A toy hexacopter needs the cover half of its body, 50,000 a year. Datum: craft centre, seam at z = 0, six arms.

1. It closes on a star outline: radius 57.5 mm in the hollows, arms 23.4 mm wide at radius 130, tips at 176.3. Locating ribs of the lower half rise 1.2 mm inside it.
2. On each arm two 1.7 mm screws come from below at radii 90 and 131, with tips at z = 9.8.
3. Plugs and leads at the centre stand up to z = 21. A slide switch lies in the lower half between two arms, at x = 0 and y = 50 to 54.5, with its top at z = 0; it must be held down.
4. At radius 144.9 a round motor cap, 13.9 mm across, passes through. At 157.5 a 7.8 mm shaft tube does.
5. Blades sweep 67.5 mm round each 157.5 mm axis, down to z = 21.7.
6. Outboard of that axis a guard's collar, 8.9 mm wide inside, sits at z = 7 to 11. Its two toes, 2.2 mm wide and 5.8 to either side, push 1.1 mm inward and must be held down. Its 3.8 mm peg enters 14.6 outboard.
7. It must be light, take crashes at 0 °C and let warm air out.

A wide, thin cover that takes knocks suits injection-moulded PP of impact grade. The wall is 0.8 mm. A gate in the middle of the dome gives every arm the same flow, about 190 mm.

The dome rises to 31.5 mm over the plugs, and the deck falls to 11.3 mm at the pods, well under the blades. The screw bosses are 3.3 mm across and cored right up to the skin, so no thick lump marks the outside. Their bore is 1.9 mm at first and 1.35 mm from z = 5.5, which leaves the screw 2.9 mm of full bite below its 1.4 mm point.

Each pod steps down to z = 7 round a boss 8.6 mm wide, which the guard's collar grips with at least 0.2 mm of play a side after draft. Windows at the foot of the step let the toes slide under its wall. The peg's hole is lengthened by the same 1.1 mm. Three slots in each flank of each arm vent the inside.

The model, in CadQuery:

```python
"""Upper shell."""

import math
import cadquery as cq

ARMS = 6
ARM_ANGLE = 360 / ARMS
ROTOR_R = 157.5
DRAFT, LEAST_DRAFT = 1, 0.5
LEAD_IN = 0.3
WALL = 0.8  # in PP, which fills the long arms at this thickness and springs back from a crash
RIB = 0.7
CREST_ROUND = 2
HOLLOW_R, CREST_R = 57.5, 47  # between two arms: at the seam, at the deck's edge
ARM_ROWS = [
    ((56, 23.4), (48, 15.8)),
    ((67, 19.7), (61, 10.6)),
    ((81, 16.6), (78, 7.8)),
    ((100, 13.6), (99, 5.8)),
    ((118, 12), (118, 4.9)),
    ((130, 11.7), (130, 5)),
    ((138, 12.8), (138, 6)),
    ((145.5, 15.2), (145.5, 7.2)),
    ((153.5, 16.2), (152.5, 7.6)),
    ((161.5, 14.9), (158.5, 7)),
    ((168.5, 11.5), (163, 5.4)),
    ((174, 6.4), (166, 3)),
    ((176.3, 0), (167.2, 0)),
]
UPPER_BULGE = (0.16, 0.56)  # a flank's control point, as shares of its run and rise
DOME_R, DOME_TOP, DOME_SHOULDER, DOME_GATE_R = 43.5, 31.5, (37, 28), 3
POD_TOP = 11.3
DECK = [(DOME_R, 24), (60, 21), (78, 17.8), (100, 14.2), (118, 12.1), (134, POD_TOP)]  # radius, height
SKIN_REACH = 185
VENTS = [(77.5, 13.9, 4.0), (82, 13.2, 3.8), (86.5, 12.4, 3.2)]  # x, y, length
VENT_W = 1.1
STEP_X, STEP_Z = 2.5, 7  # the step at the pod's end, in which the guard sits
NOSE_X, NOSE_R = 8, 4.3  # the boss that the guard's collar grips
TUBE_WINDOW = 9.4
SHELL_SCREWS = (90, 131)  # along each arm
UPPER_RIBS = (66, 112)
UPPER_RIB_ZS = (14, 8)
WELL_SEAT = -2.2
PILOT = 1.35
BOSS_D = 3.8
SHELL_SCREW_L, SHELL_BOSS_D, SHELL_BOSS_BORE, SHELL_PILOT_Z = 12, 3.3, 1.9, 5.5  # the bosses are cored right up to the skin, in two steps
MODULE = 0.4
PINION_TEETH = 9
GEAR_TEETH = 54
MOTOR_X = -MODULE * (PINION_TEETH + GEAR_TEETH) / 2
TIP_SCREW = (14.6, 0)
CAP_HOLE_R, CAP_FOOT = 7.1, [(10.6, 8), (7.6, 12.4)]  # the cone on the shell that blends into the cap: radius, height
PEG_PLAY = 0.3
TOE_Y = 5.8
TOE_W = 2.2
TOE_H = 1.8
GUARD_SLIDE = 1.1
SWITCH_Y = 50

# The deck's fall from the centre to the arm
DECK_WAYS = [(cq.Vector(DECK[1]) - cq.Vector(DECK[0])).normalized(), cq.Vector(1, 0)]
DECK_LINE = cq.Edge.makeSpline([cq.Vector(p) for p in DECK], DECK_WAYS)
DECK_POINTS = [DECK_LINE.positionAt(k / 200) for k in range(201)]


def polar(radius, angle):
    return (radius * math.cos(math.radians(angle)), radius * math.sin(math.radians(angle)))


def turned(point, angle):
    """A point turned about the Z axis."""
    c, s = polar(1, angle)
    return cq.Vector(c * point.x - s * point.y, s * point.x + c * point.y, point.z)


def on_arms(shape, *spots, x=0):
    """Copies of a shape at the places (x, y) of one arm, on all six."""
    return cq.Compound.makeCompound([
        shape.moved(cq.Location((0, 0, 0), (0, 0, 1), k * ARM_ANGLE) * cq.Location((x + u, v, 0)))
        for k in range(ARMS)
        for u, v in spots
    ])


def post(d, z0, z1, draft):
    """A round post or pin, d across at z0, that narrows toward z1."""
    high = abs(z1 - z0)
    return cq.Solid.makeCone(d / 2, d / 2 - high * math.tan(math.radians(draft)), high, cq.Vector(0, 0, z0), cq.Vector(0, 0, z1 - z0))


def block(length, width, z0, z1, draft):
    """A rib or pocket, length by width at z0, that narrows toward z1."""
    high = abs(z1 - z0)
    less = high * math.tan(math.radians(draft))
    wedge = cq.Solid.makeWedge(length, high, width, less, less, length - less, width - less, cq.Vector(-length / 2, 0, -width / 2))
    return wedge.rotate(cq.Vector(0, 0, 0), cq.Vector(1, 0, 0), math.copysign(90, z1 - z0)).translate(cq.Vector(0, 0, z0))


def deck_height(radius):
    return min(DECK_POINTS, key=lambda p: abs(p.x - radius)).y


def flank_lines(inset):
    """Four lines of points round one arm, from the seam to just past the deck's edge, moved in by inset."""
    run, rise = UPPER_BULGE
    hollow = (polar(HOLLOW_R, ARM_ANGLE / 2), polar(CREST_R, ARM_ANGLE / 2))
    half = [hollow, *ARM_ROWS]
    rows = [((a[0], -a[1]), (b[0], -b[1])) for a, b in half] + half[-2::-1]
    ribs = []
    for foot, head in rows:
        a, c = cq.Vector(*foot, 0), cq.Vector(*head, deck_height(math.hypot(*head)))
        ribs.append((a, cq.Vector(a.x + run * (c.x - a.x), a.y + run * (c.y - a.y), rise * c.z), c))
    lines = []
    for t in (0, 0.35, 0.7, 1.05):
        line = [a * (1 - t) ** 2 + b * (2 * t * (1 - t)) + c * (t * t) for a, b, c in ribs]
        ring = [turned(line[-2], -ARM_ANGLE), *line, turned(line[1], ARM_ANGLE)]
        moved = []
        for (a, b, c), before, point, after in zip(ribs, ring, line, ring[2:]):
            along = (point - before).normalized() + (after - point).normalized()
            up = (b - a) * (1 - t) + (c - b) * t if t else cq.Vector(0, 0, 1)
            moved.append(point - along.cross(up).normalized() * inset)
        lines.append(moved)
    return lines


def arm_spline(points, z=None):
    """A curve round one arm, square to both hollows; laid flat at z if that is given."""
    seam = flank_lines(0)[0]
    steps = [0.0]
    for a, b in zip(seam, seam[1:]):
        steps.append(steps[-1] + (b - a).Length)
    speed = math.hypot(points[1].x - points[0].x, points[1].y - points[0].y) / steps[1]
    ways = [cq.Vector(*polar(speed, 90 + way * ARM_ANGLE / 2), 0) for way in (-1, 1)]
    return cq.Edge.makeSpline([p if z is None else cq.Vector(p.x, p.y, z) for p in points], ways, parameters=steps, scale=False)


def all_round(*shapes):
    return [shape.rotate(cq.Vector(0, 0, 0), cq.Vector(0, 0, 1), k * ARM_ANGLE) for k in range(ARMS) for shape in shapes]


def star(inset):
    """The star-shaped body above the seam: lofted flanks, cut off by the turned deck. Inner ones reach 2 past the seam."""
    lines, far, near = flank_lines(inset), DOME_TOP + 5, -2 * bool(inset)
    curves, lid, base = [arm_spline(line) for line in lines], arm_spline(lines[-1], far), arm_spline(lines[0], near)
    flank = cq.Solid.makeLoft([cq.Wire.assembleEdges([c]) for c in curves]).Faces()[0]
    walls = [flank, cq.Face.makeRuledSurface(curves[-1], lid)]
    if inset:
        walls.append(cq.Face.makeRuledSurface(base, curves[0]))
    ends = [cq.Face.makeFromWires(cq.Wire.assembleEdges(all_round(edge))) for edge in (lid, base)]
    flanks = cq.Solid.makeSolid(cq.Shell.makeShell([*all_round(*walls), *ends]))

    fall = [(r, z - inset) for r, z in DECK]
    profile = (
        cq.Workplane("XZ")
        .moveTo(0, DOME_TOP - inset)
        .lineTo(DOME_GATE_R, DOME_TOP - inset)
        .tangentArcPoint((DOME_SHOULDER[0] - 0.2 * inset, DOME_SHOULDER[1] - inset), relative=False)
        .tangentArcPoint((fall[0][0] - inset, fall[0][1]), relative=False)
    )
    if inset:
        profile = profile.lineTo(*fall[0])
    body = (
        profile.spline(fall, tangents=DECK_WAYS)
        .lineTo(SKIN_REACH, fall[-1][1])
        .lineTo(SKIN_REACH, -5)
        .lineTo(0, -5)
        .close()
        .revolve(360, (0, 0), (0, 1))
        .rotate((0, 0, 0), (0, 0, 1), ARM_ANGLE / 4)
    )
    return (
        cq.Workplane(obj=flanks)
        .intersect(body)
        .solids()
        .edges("%BSPLINE")
        .filter(lambda e: all(5 < e.positionAt(t).z < DECK[0][1] - inset - 0.2 for t in (0, 0.5, 1)))
        .fillet(CREST_ROUND - inset)
    )


def upper_body(inset):
    """The upper shell's outside, or what lies inset within it: the star, stepped at each pod round the guard's boss."""
    nose_d = 2 * (NOSE_R - inset)
    nose = (
        cq.Workplane("XY", origin=(NOSE_X / 2, 0, STEP_Z - inset))
        .slot2D(NOSE_X + nose_d, nose_d)
        .extrude(POD_TOP - STEP_Z, taper=2 * DRAFT)
    )
    step = cq.Workplane(obj=block(30, 40, POD_TOP + 2, STEP_Z - inset, 3)).translate((STEP_X - inset + 15, 0, 0)).cut(nose)
    (foot_r, foot_z), (top_r, top_z) = CAP_FOOT
    foot = cq.Solid.makeCone(foot_r - inset / 2, top_r - inset / 2, top_z - foot_z, cq.Vector(0, 0, foot_z - inset))
    return (
        star(inset)
        .union(on_arms(foot, (ROTOR_R + MOTOR_X, 0)))
        .cut(on_arms(step.val(), (ROTOR_R, 0)))
    )


def toe_windows():
    """The gaps at the foot of each pod's step, into which the guard's toes slide."""
    toe = block(2, TOE_W + 0.5, STEP_Z - 2 * WALL, STEP_Z + TOE_H + 0.1, 2)
    return on_arms(toe, (STEP_X - 0.5, TOE_Y), (STEP_X - 0.5, -TOE_Y), x=ROTOR_R)


# screw bosses
room = upper_body(WALL).cut(on_arms(post(SHELL_BOSS_D - 0.07, -4, DECK[1][1], -LEAST_DRAFT), *[(x, 0) for x in SHELL_SCREWS]))
for x, z in zip(UPPER_RIBS, UPPER_RIB_ZS):
    room = room.cut(on_arms(block(RIB, 44, deck_height(x), z, LEAST_DRAFT), (x, 0)))
# holds the switch down
room = room.cut(cq.Workplane(obj=block(RIB + 0.3, 4, DECK[1][1], -4, LEAST_DRAFT)).translate((0, SWITCH_Y + 2, 0)))

shell = upper_body(0).cut(room)

floor = cq.Workplane("XY", origin=(0, 0, 0.1))
peg_d = BOSS_D + PEG_PLAY
shell = (
    shell
    .cut(on_arms(floor.circle(CAP_HOLE_R).extrude(DECK[0][1]).val(), (ROTOR_R + MOTOR_X, 0)))
    .cut(on_arms(floor.slot2D(-MOTOR_X + TUBE_WINDOW, TUBE_WINDOW).extrude(DECK[0][1]).val(), (ROTOR_R + MOTOR_X / 2, 0)))
    .cut(on_arms(floor.slot2D(GUARD_SLIDE + peg_d, peg_d).extrude(DECK[0][1]).val(), TIP_SCREW, x=ROTOR_R + GUARD_SLIDE / 2))
)
for x, y, length in VENTS:
    shell = shell.cut(on_arms(floor.rect(VENT_W, length).extrude(DECK[0][1]).val(), (x, y), (x, -y)))
shell = shell.cut(toe_windows())

for x in SHELL_SCREWS:
    top, tip = deck_height(x) - WALL - 0.1, WELL_SEAT + SHELL_SCREW_L
    core = (
        cq.Workplane("XZ")
        .polyline([
            (0, 0),
            (SHELL_BOSS_BORE / 2, 0),
            (SHELL_BOSS_BORE / 2 - 0.08, SHELL_PILOT_Z - LEAD_IN),
            (PILOT / 2, SHELL_PILOT_Z),
            (PILOT / 2, tip),
            (PILOT / 2 - 0.08, top),
            (0, top),
        ])
        .close()
        .revolve(360, (0, 0), (0, 1))
    )
    shell = shell.cut(on_arms(core.val(), (x, 0)))

result = shell
```
